A washing robot takes its water through a turning head on its lid. This spindle is the fixed core: it carries the head's bearings and leads the water down from the head. Heights are from the head's underside.

- Below: a base with its top at -8, bored M18 x 1.5, threaded 15 deep, with a water bore of 8 beneath.
- Around it: two 7003 angular contact bearings, bore 17, each 10 wide, at 3.5 to 13.5 and 19.5 to 29.5. Their inner rings are 23 outside and must not shift.
- Above: the head has a bore of 14 from 32 to 37.5, where a 10 x 2 O-ring must seal against 7 bar while the head turns.

The hose can bend the spindle with 66 N m. Flow is 19 L/min. It must unscrew for service after years of wet use. 200 a year.

Water, a ground bearing seat and a thread in one piece point to stainless, and 303 machines well. The spindle is turned from both ends.

A bore of 7 passes 19 L/min at 8 m/s and keeps the wall thick. The weakest section is the thread relief, 15.8 across, which sees 66,000 / 372 = 177 MPa. Annealed 303 yields at about 200, so this needs a proof load. Above the relief a collar of 24 seats on the base and steadies the joint. It has two flats, 22 apart, for a spanner.

The bearings sit on a ground diameter of 17.01, a light press. A shoulder of 21 stops the lower one and stays below the ring's 23; a circlip groove at 29.5 holds the upper one. The nose is 13.9, with a groove of 10.6 x 2.8 for the O-ring, so the head's bore runs over it without metal contact.

CAD program (build123d, mm):

```python
"""Swivel spindle. Its z = 0 lies at the underside of the swivel head. It is screwed into the base with thread sealant."""

from build123d import *

SIDES = (-1, 1)  # the two flats, toward -x and +x
TIGHT = 0.01
LID_Z = 202
BEARINGS = {6003: (17, 35, 10, 23), 6202: (15, 35, 11, 21.4), 6900: (10, 22, 6, 13.8), 6901: (12, 24, 6, 15.8), 6902: (15, 28, 7, 19.2), 7003: (17, 35, 10, 23)}
CIRCLIPS = {10: (1, 9.6, 1.8, 3.3), 15: (1, 14.3, 2.2, 3.6), 17: (1, 16.2, 2.3, 3.8), 18: (1.2, 17, 2.4, 3.9)}
BOSS_H = 46
WATER_BORE = 8
SPINDLE_THREAD = 18
SPINDLE_THREAD_L = 14
NECK_D = 24
NECK_FLATS = 22
NECK_TOP = 1
RACE_SHOULDER_D = 21
HEAD_Z = 256
SPINDLE_FOOT, SPINDLE_RELIEF, SPINDLE_RELIEF_D, FLATS_Z, FLATS_W = LID_Z + BOSS_H - HEAD_Z, 2.5, 15.8, 4.5, 6
HEAD_SEAT = 3.5
HEAD_RELIEF_Z = 32
NOSE_D = 14
NOSE_Z = 37
SWIVEL_SPACER_L = 6
HEAD_SHOULDER = HEAD_SEAT + 2 * BEARINGS[7003][2] + SWIVEL_SPACER_L
O_RING_Z, O_RING_GROOVE_D, O_RING_GROOVE_W = 34.6, 10.6, 2.8  # for a ring of 10 x 2


def turned(*corners):
    """The half section of a round piece through corners (diameter, z) or (diameter, z, chamfer)."""
    with BuildSketch(Plane.XZ) as sketch:
        Polygon(*[(c[0] / 2, c[1]) for c in corners], align=None)
        for d, z, size in (c for c in corners if len(c) == 3):
            chamfer(sketch.vertices().sort_by_distance((d / 2, z, 0))[0], size)
    return sketch.sketch


def groove(d, floor_d, z, width):
    """Corners of a groove that starts at z, for turned()."""
    return (d, z), (floor_d, z), (floor_d, z + width), (d, z + width)


bore = BEARINGS[7003][0]
d, (t, floor) = bore + TIGHT, CIRCLIPS[bore][:2]
foot, clip, nose = SPINDLE_FOOT, HEAD_SHOULDER, NOSE_D - 0.1
with BuildPart() as spindle:
    revolve(turned((WATER_BORE - 1, foot - SPINDLE_THREAD_L), (SPINDLE_THREAD, foot - SPINDLE_THREAD_L, 1), (SPINDLE_THREAD, foot - SPINDLE_RELIEF), (SPINDLE_RELIEF_D, foot - SPINDLE_RELIEF), (SPINDLE_RELIEF_D, foot),
                   (NECK_D, foot), (NECK_D, NECK_TOP), (RACE_SHOULDER_D, NECK_TOP), (RACE_SHOULDER_D, HEAD_SEAT), (d, HEAD_SEAT),
                   *groove(d, floor, clip - 0.1, t + 0.1), (d, HEAD_RELIEF_Z - 0.3, 0.3), (nose, HEAD_RELIEF_Z - 0.3), *groove(nose, O_RING_GROOVE_D, O_RING_Z - O_RING_GROOVE_W / 2, O_RING_GROOVE_W),
                   (nose, NOSE_Z, 0.5), (WATER_BORE - 1, NOSE_Z)), Axis.Z)
    with Locations(*[(side * (NECK_FLATS / 2 + 2), 0, foot + FLATS_Z) for side in SIDES]):
        Box(4, NECK_D, FLATS_W, mode=Mode.SUBTRACT)

result = spindle.part
```
